The lid of a small servo closes the gearbox, carries the mounting ears and stops the output. Positions in mm from the centre of the servo's underside, x toward the output end, z up.
- Mounting face z 27; four 4.5 holes on 49 x 9.5; the ears take knocks.
- Lips of the case below: 38.34 x 18.04, 1.2 high.
- Ball bearing 12 x 3 from z 34.8 at x 10.1, 280 N sideways; a 6 mm shaft passes out through the top.
- Bushes 1.6 long from z 34.65: 4 mm at x -0.9, 3 mm at x -9.9. Their pins end at z 37.6 and 36.8.
- Wheel, radius 7.4, round x -0.9, up to z 34.4.
- Lug on the output, 2.2 wide, out to radius 7.65, z 32.0 to 34.4: stop it at 100° either side of +x, 190 N.
- Gear under the lug, radius 8.66, round x 10.1, up to z 32.0; it can rise 0.15.
- Four 2 mm thread-forming screws, 35.4 x 15.4, tips at z 31.2.
- Label 10.1 x 15.8 on top.
- 100,000 a year.

PA6-GF30, injection moulded, lets the ears, bearing seat and stops come from one straight-pull mould, parted at the mounting face.

The side walls are 0.9 mm, leaving 38.3 x 18.0 inside, so the lips enter 0.02 mm tight a side and line up the pins. The bearing seat is 11.96 mm for a light press, in a boss with 1.1 mm of wall. Its shoulder is relieved so that it touches only the outer ring.

Each stop is a block that runs from the bearing's boss into side wall and roof, cut away round the wheel with about 0.5 mm to spare. The lug meets it from radius 6.1 to 7.65 and over 2.1 mm of height: 190 N on 3.2 mm² is 59 MPa. Two cores in each block prevent sink marks, and a 0.3 mm radius eases the root.

The ears are 2.5 mm thick, each with a gusset. Pilot holes of 1.6 mm give the screws about 4 mm of thread.

The part in CadQuery (millimetres):

```python
"""Top case."""

from math import radians, tan
import cadquery as cq

HEIGHT = 38
TOP_LENGTH, TOP_WIDTH = 40.1, 19.8  # at the upper seam, after the middle case's draft
LOWER_SEAM, UPPER_SEAM, SHOULDER = 4.2, 27, 36
DRAFT, CORNER_R, EDGE_R = 0.5, 0.5, 0.2
WALL, TOP_WALL, INSIDE_R = 1.1, 0.9, 0.3
LEAD_IN = 0.2
OUTPUT_X = 10.1
CENTRE_X = OUTPUT_X - 11
END_X = CENTRE_X - 9  # the end pin, in the 3 mm bush
FLANGE_LENGTH, FLANGE_T, FLANGE_R = 55.5, 2.5, 2.2
MOUNT_PITCH, MOUNT_D, MOUNT_SLOT, MOUNT_BLEND_R = (49, 9.5), 4.5, 2.5, 0.6
GUSSET_T, GUSSET_H, GUSSET_L = 0.8, 1.7, 6.4
EJECTOR_D, EJECTOR_DEPTH = 2.4, 0.1
REBATE_W, REBATE_H = 0.5, 0.3
BOSS_D, BLEND_R = 19.6, 2
CAP_D, CAP_TOP, DISC_D, DISC_TOP, SHAFT_HOLE_D = 13.1, 39.2, 11, 39.4, 6.3
RIDGE_W, ARC_R, ARC_TOP = 17.4, 6.9, 37.7
FRAME_X0, FRAME_X1, FRAME_TOP, TAB_D = -14.5, -1.7, 38.55, 5
FRAME_END_RIM, FRAME_SIDE_RIM, FRAME_STEP = 1.15, 0.6, 0.25
FRAME_X = (FRAME_X0 + FRAME_X1) / 2
LABEL_Z = 38.35
SCREW_PITCH = (35.4, 15.4)
SCREW_D = 2
SCREW_PILOT_D = 1.6
SCREW_PILOT_L = 6.5
SCREW_BOSS_R = 1.85
END_FLOAT, WHEEL_GAP, HUB_PROUD = 0.2, 0.4, 0.05
GEAR_1_Z, WHEEL_1_T, WHEEL_2_T, OUTPUT_WHEEL_T, WHEEL_3_T = 25.2, 1, 1.5, 3.5, 2
WHEEL_2_Z = GEAR_1_Z + WHEEL_1_T + WHEEL_GAP
OUTPUT_WHEEL_Z = WHEEL_2_Z + WHEEL_2_T + WHEEL_GAP
OUTPUT_WHEEL_TOP = OUTPUT_WHEEL_Z + OUTPUT_WHEEL_T
WHEEL_3_Z = OUTPUT_WHEEL_TOP + WHEEL_GAP
PINION_TOP = WHEEL_3_Z + WHEEL_3_T + HUB_PROUD
GEAR_WAY_R = 7.95  # room round the wheel of radius 7.4
CENTRE_PIN_D, CENTRE_PIN_L, CENTRE_BUSH_D = 2, 14, 4
END_PIN_D = 1.5
END_PIN_L = 8
END_BUSH_D = 3
END_PIN_Z = 28.8
NYLON_PRESS = 0.03
BUSH_L = 1.6
LOWER_BUSH_Z, UPPER_BUSH_Z = GEAR_1_Z - BUSH_L, PINION_TOP + END_FLOAT
BEARING = (6, 12, 3)
UPPER_BEARING_Z = 34.8
RING_T, RING_RELIEF, RING_EDGE, OUTPUT_FLOAT = 0.8, 0.15, 0.15, 0.15
UPPER_SEAT_D = 11.96
STOP_ANGLE, STOP_T, STOP_Z, STOP_ROOT_R = 100, 7, OUTPUT_WHEEL_TOP + 2 * OUTPUT_FLOAT, 0.3
STOP_CORE_D, STOP_CORES = 1.2, ((5.6, 7), (3.6, 8.2))  # cored behind the face and in the tail, so that roof and wall do not sink
LUG_W = 2.2


def level(z, x=0, y=0):
    return cq.Workplane("XY", origin=(x, y, z))


def lean(height):
    """What the draft takes off a side over this height."""
    return height * tan(radians(DRAFT))


def rounded(length, width, radius):
    return cq.Sketch().rect(length, width).vertices().fillet(radius)


def mount_hole(grow):
    """A mounting hole, open towards +x, let out all round by this much."""
    return (
        cq.Sketch()
        .circle(MOUNT_D / 2 + grow)
        .push([(MOUNT_D / 2, 0)])
        .rect(MOUNT_D, MOUNT_SLOT + 2 * grow)
        .reset()
        .clean()
        .vertices("<X")
        .fillet(MOUNT_BLEND_R - grow)
    )


def room(length, width, column_r, floor, ceiling):
    """The drafted room between walls and screw columns, with its sizes at the floor."""
    radius = column_r + lean(ceiling - floor)
    columns = (
        cq.Sketch()
        .rarray(SCREW_PITCH[0] + 2 * radius, SCREW_PITCH[1] + 2 * radius, 2, 2)
        .rect(4 * radius, 4 * radius)
        .reset()
        .vertices()
        .fillet(radius)
    )
    return (
        level(floor)
        .rect(length, width)
        .extrude(ceiling - floor, taper=DRAFT)
        .cut(level(ceiling).placeSketch(columns).extrude(floor - ceiling, taper=DRAFT))
        .faces(">Z")
        .edges()
        .fillet(INSIDE_R)
    )


def ridge_outline(inset):
    """The raised top: the round boss over the output, blended into the ridge over the gears."""
    length = OUTPUT_X - FRAME_X0 - inset
    return (
        cq.Sketch()
        .push([(OUTPUT_X, 0)])
        .circle(BOSS_D / 2 - inset)
        .reset()
        .push([(OUTPUT_X - length / 2, 0)])
        .rect(length, RIDGE_W - 2 * inset)
        .reset()
        .clean()
        .vertices(">>X[1]")
        .fillet(BLEND_R + inset)
    )


inner = (TOP_LENGTH - 2 * TOP_WALL, TOP_WIDTH - 2 * TOP_WALL)
flange_top, ceiling, roof = UPPER_SEAM + FLANGE_T, SHOULDER - WALL, HEIGHT - WALL
ridge_foot = SHOULDER - 2 * REBATE_H
seat_top = UPPER_BEARING_Z + BEARING[2]

# Flanges with four open holes
case = (
    level(UPPER_SEAM)
    .placeSketch(rounded(FLANGE_LENGTH, TOP_WIDTH, FLANGE_R))
    .extrude(FLANGE_T, taper=DRAFT)
    .faces(">Z")
    .edges()
    .fillet(EDGE_R)
)
holes = (
    level(UPPER_SEAM, MOUNT_PITCH[0] / 2, MOUNT_PITCH[1] / 2)
    .placeSketch(mount_hole(0), mount_hole(lean(FLANGE_T)).moved(cq.Location(cq.Vector(0, 0, FLANGE_T))))
    .loft(ruled=True)
    .mirror("XZ", union=True)
    .mirror("YZ", union=True)
)
case = case.cut(holes)
case = case.cut(level(UPPER_SEAM).rarray(MOUNT_PITCH[0], 1, 2, 1).circle(EJECTOR_D / 2).extrude(EJECTOR_DEPTH))

# Gearbox walls, with a fine rebate all round the top edge
for inset, low, high in ((0, UPPER_SEAM, SHOULDER - REBATE_H), (REBATE_W, SHOULDER - REBATE_H, SHOULDER)):
    case = case.union(
        level(low)
        .placeSketch(rounded(TOP_LENGTH - 2 * inset, TOP_WIDTH - 2 * inset, CORNER_R - lean(UPPER_SEAM - LOWER_SEAM)))
        .extrude(high - low, taper=DRAFT)
        .faces(">Z")
        .edges()
        .fillet(EDGE_R / 2)
    )

# A gusset on each flange, with a rounded crest
root, reach = TOP_LENGTH / 2 - EDGE_R, TOP_LENGTH / 2 + GUSSET_L
gusset = (
    cq.Workplane("XZ")
    .polyline([(root, flange_top - 1), (reach, flange_top - 1), (reach, flange_top), (root, flange_top + GUSSET_H)])
    .close()
    .extrude(GUSSET_T / 2, both=True)
    .faces(">Z")
    .edges("not |Y")
    .fillet(GUSSET_T / 3)
)
case = case.union(gusset).union(gusset.mirror("YZ"))

# Large boss, ridge and the arc over the end pin
case = case.union(
    level(ridge_foot)
    .placeSketch(ridge_outline(0))
    .extrude(HEIGHT - ridge_foot)
    .faces(">Z")
    .edges("not <X")
    .fillet(EDGE_R)
)
case = case.union(level(ridge_foot, END_X).circle(ARC_R).extrude(ARC_TOP - ridge_foot))

# Label frame, with a tab over the centre pin and a fine step beside it
frame_t = FRAME_TOP - HEIGHT + EDGE_R
case = case.union(
    level(HEIGHT - EDGE_R, FRAME_X)
    .rect(FRAME_X1 - FRAME_X0, RIDGE_W)
    .extrude(frame_t)
    .union(level(HEIGHT - EDGE_R, CENTRE_X).circle(TAB_D / 2).extrude(frame_t))
    .faces(">Z")
    .edges()
    .chamfer(EDGE_R / 2)
)
case = case.union(
    level(HEIGHT - EDGE_R, FRAME_X1 + FRAME_STEP / 2).rect(FRAME_STEP, RIDGE_W).extrude(EDGE_R + FRAME_STEP)
)
case = case.cut(
    level(LABEL_Z, FRAME_X)
    .rect(FRAME_X1 - FRAME_X0 - 2 * FRAME_END_RIM, RIDGE_W - 2 * FRAME_SIDE_RIM)
    .extrude(1)
)

# Stepped cap over the upper bearing
for diameter, top, edge_r in ((CAP_D, CAP_TOP, EDGE_R), (DISC_D, DISC_TOP, EDGE_R / 2)):
    case = case.union(
        level(HEIGHT, OUTPUT_X).circle(diameter / 2).extrude(top - HEIGHT).faces(">Z").edges().fillet(edge_r)
    )
case = (
    case.edges("%CIRCLE")
    .filter(lambda e: abs(e.radius() - CAP_D / 2) < 1e-4 and abs(e.Center().z - HEIGHT) < 1e-4)
    .fillet(EDGE_R)
)

# Gear room
case = case.cut(room(*inner, SCREW_BOSS_R, UPPER_SEAM, ceiling))
case = case.cut(
    level(ceiling - INSIDE_R).placeSketch(ridge_outline(WALL - 0.1)).extrude(roof - ceiling + INSIDE_R)
)
case = case.cut(level(ceiling, END_X).circle(ARC_R - WALL).extrude(ARC_TOP - WALL - ceiling))

# Bosses for the bearing and the two pin bushes, with a web between them
boss_h = roof - UPPER_BEARING_Z + 0.1
bosses = level(UPPER_BEARING_Z, (OUTPUT_X + END_X) / 2).rect(OUTPUT_X - END_X, END_BUSH_D / 2).extrude(boss_h)
for x, diameter in ((OUTPUT_X, UPPER_SEAT_D), (CENTRE_X, CENTRE_BUSH_D), (END_X, END_BUSH_D)):
    bosses = bosses.union(level(UPPER_BEARING_Z, x).circle(diameter / 2 + WALL).extrude(boss_h))
case = case.union(bosses)

# Two stops for the output gear's lug, which run into the walls and the roof and taper off round the wheel
walls = cq.Sketch().rect(TOP_LENGTH, TOP_WIDTH - TOP_WALL)
for low, high, bounds in ((STOP_Z, ceiling, walls), (ceiling, roof, ridge_outline(WALL / 2))):
    stops = (
        level(low, OUTPUT_X)
        .transformed(rotate=(0, 0, STOP_ANGLE))
        .center(BOSS_D / 2, (LUG_W + STOP_T) / 2)
        .rect(BOSS_D, STOP_T)
        .extrude(high - low)
        .mirror("XZ", union=True)
        .cut(level(low, OUTPUT_X).circle(UPPER_SEAT_D / 2 + LEAD_IN / 2).extrude(high - low))
        .cut(level(low, CENTRE_X).circle(GEAR_WAY_R).extrude(high - low))  # clear of the wheel
        .intersect(level(low).placeSketch(bounds).extrude(high - low))
    )
    case = case.union(stops)
case = (
    case.edges("%LINE")
    .filter(lambda e: abs(e.Center().z - UPPER_BEARING_Z) < 0.01 and e.Center().x > OUTPUT_X / 2)
    .fillet(STOP_ROOT_R)  # where the stops' faces meet the bearing's boss
)
for (x, y), top in zip(STOP_CORES, (roof, ceiling)):
    case = case.cut(
        level(STOP_Z).pushPoints([(x, y), (x, -y)]).circle(STOP_CORE_D / 2).extrude(top - STOP_Z, taper=DRAFT)
    )

# Bearing seat, whose shoulder touches the outer ring only
case = case.cut(
    level(UPPER_BEARING_Z, OUTPUT_X)
    .circle(UPPER_SEAT_D / 2)
    .extrude(BEARING[2])
    .faces(">Z")
    .edges()
    .fillet(RING_EDGE)
)
case = case.cut(
    cq.Solid.makeCone(
        UPPER_SEAT_D / 2 + LEAD_IN / 2, UPPER_SEAT_D / 2, 2 * LEAD_IN, cq.Vector(OUTPUT_X, 0, UPPER_BEARING_Z)
    )
)
case = case.cut(level(seat_top, OUTPUT_X).circle(BEARING[1] / 2 - RING_T).extrude(RING_RELIEF))
case = case.cut(level(seat_top, OUTPUT_X).circle(SHAFT_HOLE_D / 2).extrude(DISC_TOP - seat_top))

# Seats of the pin bushes, with room above for each pin's end
for x, bush_d, pin_d, pin_top in (
    (CENTRE_X, CENTRE_BUSH_D, CENTRE_PIN_D, LOWER_BUSH_Z + CENTRE_PIN_L),
    (END_X, END_BUSH_D, END_PIN_D, END_PIN_Z + END_PIN_L),
):
    bush_r = (bush_d - NYLON_PRESS) / 2
    case = case.cut(level(UPPER_BUSH_Z, x).circle(bush_r).extrude(BUSH_L))
    case = case.cut(cq.Solid.makeCone(bush_d / 2 + LEAD_IN, bush_r, 2 * LEAD_IN, cq.Vector(x, 0, UPPER_BUSH_Z)))
    case = case.cut(level(UPPER_BUSH_Z, x).circle(pin_d / 2 + LEAD_IN).extrude(pin_top + END_FLOAT - UPPER_BUSH_Z))

# Pilot holes, in which the case screws form their threads
screws = level(UPPER_SEAM).rarray(*SCREW_PITCH, 2, 2)
case = case.cut(screws.circle(SCREW_PILOT_D / 2).extrude(SCREW_PILOT_L))
for x in (-SCREW_PITCH[0] / 2, SCREW_PITCH[0] / 2):
    for y in (-SCREW_PITCH[1] / 2, SCREW_PITCH[1] / 2):
        case = case.cut(cq.Solid.makeCone(SCREW_D / 2, SCREW_PILOT_D / 2, LEAD_IN, cq.Vector(x, y, UPPER_SEAM)))

result = case
```
